A toy jet that flies on four rotors needs its left tail fin, 200,000 a year. The fin leans outward by 33° and stands on a gently curved foam wing, arched fore and aft to a radius of 950 mm and drooping by 7.5° toward its tip. The wing has two pockets, 29 mm apart along the flight direction, the front one centred 7.5 mm behind the arch's crest. Each is 7.1 mm long and 2.2 mm wide at its floor, 4 to 4.7 mm below the surface. Its inboard wall is nearly upright, its outboard wall leans with the fin, and the fin goes in straight from above. The top may stand at most 50 mm above the wing. It carries no air load worth counting, but the 41 g craft may land on it from 1 m, and every gram shortens the flight. Both sides show and should look like a fighter's tail.

Weight and falls decide the material: bead foam, moulded lying flat so that both faces come straight out of the tool. At 3.6 mm thick and 46 mm up the slope from wing to tip, the fin has about 5.4 cm³, or 0.3 g at 60 g/l. It bends in a fall where a thin hard plate could crack.

The root is cut to the wing's curve and ends in two tabs. A tab that simply continued the leaning slab could not drop into a pocket from above. So the inboard side of each tab is cut almost upright, and the tab narrows from the full slab to 2.1 mm at its foot. That leaves 0.05 mm a side for glue, widening at the inboard edge of the pocket's mouth to 1.1 mm in front and 0.6 mm at the rear, where the wing lies lower.

The free edges are rounded by 1.5 mm. The rudder lines are grooves 1 mm wide and only 0.3 mm deep on each face, so 3 mm of foam remains between them.

The part in build123d (millimetres):

```python
"""Port fin, drawn flat: x runs aft, y up the fin, z outboard through its thickness.

The wing and the tabs are set out in the craft's axes (x to port, y aft, z up); fin_plane relates the two.
"""

import math
from functools import cache
from build123d import *

FOAM_DRAFT = 2
GROOVE_W = 1.0
WING_CREST_Y, WING_CREST_Z, WING_ARCH_R, ANHEDRAL = 22, 43.8, 950, 7.5
FIN_X, FIN_Z, FIN_LEAN, FIN_T, FIN_EDGE_R, FIN_GROOVE = 28.4, 40, 33, 3.6, 1.5, 0.3
FIN_OUTLINE = [(18, -8, 0), (70, -8, 0), (58.5, 46, 6), (40, 46, 4)]
FIN_LINES = [[(27, 4), (43, 39.5), (56.5, 39.5)], [(32, 5), (45.5, 34.5), (51, 34.5), (52.5, 10.5), (62.5, 10.5)]]
TAB_YS, TAB_L, TAB_IN, TAB_FOOT, TAB_Z = (29.5, 58.5), 7, 25.6, 2.1, 35.6  # two glued tabs


def tan(degrees):
    return math.tan(math.radians(degrees))


def rounded_outline(corners, mirrored=False):
    """A face from corners (x, y, radius), mirrored about the centre line if asked."""
    with BuildSketch() as outline:
        with BuildLine():
            Polyline(*[c[:2] for c in corners], close=True)
        make_face()
        for x, y, radius in corners:
            if radius:
                fillet(outline.vertices().sort_by_distance((x, y, 0))[0], radius)
        if mirrored:
            mirror(about=Plane.YZ)
    return outline.sketch


def strokes(lines, mirrored=False, width=GROOVE_W):
    """Round-ended grooves along polylines."""
    with BuildSketch() as grooves:
        for line in lines:
            for (x0, y0), (x1, y1) in zip(line, line[1:]):
                with Locations(((x0 + x1) / 2, (y0 + y1) / 2)):
                    SlotCenterToCenter(math.hypot(x1 - x0, y1 - y0), width, rotation=math.degrees(math.atan2(y1 - y0, x1 - x0)))
        if mirrored:
            mirror(about=Plane.YZ)
    return grooves.sketch


def column(sketch, z0, z1, less=None):
    """The prism of a plan sketch between two heights, less a solid that forms its floor."""
    with BuildPart() as prism:
        with BuildSketch(Plane.XY.offset(z0)):
            add(sketch)
        extrude(amount=z1 - z0, dir=(0, 0, 1))
        if less:
            add(less, mode=Mode.SUBTRACT)
    return prism.part


@cache
def under_wing(depth, thick=60):
    """What lies under the port wing's upper face, from a depth down: arched fore and aft, and drooping to the tip."""
    section = Plane(origin=(0, WING_CREST_Y, WING_CREST_Z - depth), x_dir=(0, 1, 0), z_dir=(1, 0, -tan(ANHEDRAL)))
    with BuildPart() as slab:
        with BuildSketch(section):
            with Locations((0, -WING_ARCH_R)):
                Circle(WING_ARCH_R)
                Circle(WING_ARCH_R - thick, mode=Mode.SUBTRACT)
            Rectangle(460, 200, mode=Mode.INTERSECT)
        extrude(amount=160, both=True)
    return slab.part


def fin_tabs(play=0):
    """The port fin's two wedge-shaped tabs."""
    with BuildPart() as tabs:
        for y in TAB_YS:
            for rise in (0, 6):
                with BuildSketch(Plane.XY.offset(TAB_Z + rise - play)):
                    with Locations((TAB_IN - play - rise * tan(FOAM_DRAFT), y)):
                        Rectangle(TAB_FOOT + 2 * play + rise * tan(FIN_LEAN), TAB_L + 2 * play + 2 * rise * tan(FOAM_DRAFT), align=(Align.MIN, Align.CENTER))
            loft(ruled=True)
    return tabs.part


def fin_plane(side):
    return Plane(origin=(side * FIN_X, 0, FIN_Z), x_dir=(0, side, 0), z_dir=(side, 0, -tan(FIN_LEAN)))


@cache
def make_port_fin():
    with BuildPart() as fin:
        with BuildSketch():
            add(rounded_outline(FIN_OUTLINE))
        extrude(amount=FIN_T / 2, both=True)
        fillet([e for e in fin.edges().filter_by(Plane.XY) if e.center().Y > FIN_OUTLINE[0][1] + 1], FIN_EDGE_R)
        for face in (FIN_T / 2 - FIN_GROOVE, -FIN_T / 2):
            add(column(strokes(FIN_LINES), face, face + FIN_GROOVE), mode=Mode.SUBTRACT)
        add(fin_plane(1).location.inverse() * (under_wing(0) - fin_tabs()), mode=Mode.SUBTRACT)
    return fin.part


result = make_port_fin()
```
